This part cushions the wearer's back against the frame of a 30 kg-class lifting suit. It is glued to a cloth torso band, made in two halves that are bolted to a hard plate.

- Each half lies flat from 40 to 82 mm beside the band's centre, and 118 mm up and down; beyond that it curves round the ribs. Between the halves is a gap, and behind it the plate has a window 70 mm wide and 250 mm high.
- Four M5 screws clamp the band, at x = ±58 and y = −86 and 66 from the same centre. Their washers are 15 mm across, and washer and head stand 4 mm proud toward the wearer.
- The wearer must not feel the screws, and they must stay within reach of a key.
- He may lean on the pad with about 150 N for minutes at a time, sweating.
- Five are needed a year.

A flat pad of closed-cell EVA foam, about 50 kg/m³, does this job, cut by laser from 20 mm sheet with no tool to pay for. It doesn't soak up sweat. I make it 156 × 230 mm. It bridges the gap between the band's halves and ends just inside their bends, so that the glue line isn't peeled where the band starts to curve. Over the gap nothing backs the foam, so the load goes into the two strips, each 38 mm wide, that lie on the band. Less holes and corners they measure about 161 cm², and 150 N is about 9 kPa there. This foam gives by well under a quarter of its thickness at that.

Four 18 mm holes go right through over the screws. They clear the 15 mm washers by 1.5 mm all round and let a key in without lifting the pad. The heads end 16 mm below the free surface, so the foam can give a long way before the back reaches metal.

The holes leave 11 mm of foam to the side edges. The corners are rounded to 20 mm, since a square corner of foam is the first place to lift and tear.

The part in build123d (millimetres):

```python
"""Back pad."""

from math import radians, tan
from build123d import *

DRILL_POINT = 140
UP = (0, 0, 1)
HARNESS_X, HARNESS_SCREWS = 58, (1005, 1070, 1222)
BAND_Z = 1156
BACK_PAD = (156, 230, 20)


def toward(at, way):
    return Plane(at, z_dir=way).location


def spun(outline):
    return Solid.revolve(Face(Wire.make_polygon([(r, 0, z) for r, z in outline])), 360, Axis.Z)


def sink(spots, way, outline):
    with Locations(*[toward(spot, way) for spot in spots]):
        add(spun(outline), mode=Mode.SUBTRACT)


def point(d):
    return d / 2 / tan(radians(DRILL_POINT / 2))


def holes(spots, way, d, depth, lead=0, blind=False):
    """Plain holes from these mouths; a blind one ends in the drill's point."""
    mouth = [(d / 2 + lead, 0), (d / 2, lead)] if lead else [(d / 2, 0)]
    sink(spots, way, [(0, 0), *mouth, (d / 2, depth), (0, depth + blind * point(d))])


def block(x, y, z, radius=0, about=Axis.Z, mode=Mode.ADD):
    """A box between these limits, its edges along one axis rounded."""
    low, high = zip(*map(sorted, (x, y, z)))
    box = Solid.make_box(*(b - a for a, b in zip(low, high)), Plane(low))
    add(box.fillet(radius, box.edges().filter_by(about)) if radius else box, mode=mode)


with BuildPart() as pad:
    block((-BACK_PAD[0] / 2, BACK_PAD[0] / 2), (-BACK_PAD[1] / 2, BACK_PAD[1] / 2), (0, BACK_PAD[2]), 20)
    holes([(s * HARNESS_X, z - BAND_Z, 0) for s in (1, -1) for z in HARNESS_SCREWS[1:]], UP, 18, BACK_PAD[2])

result = pad.part
```
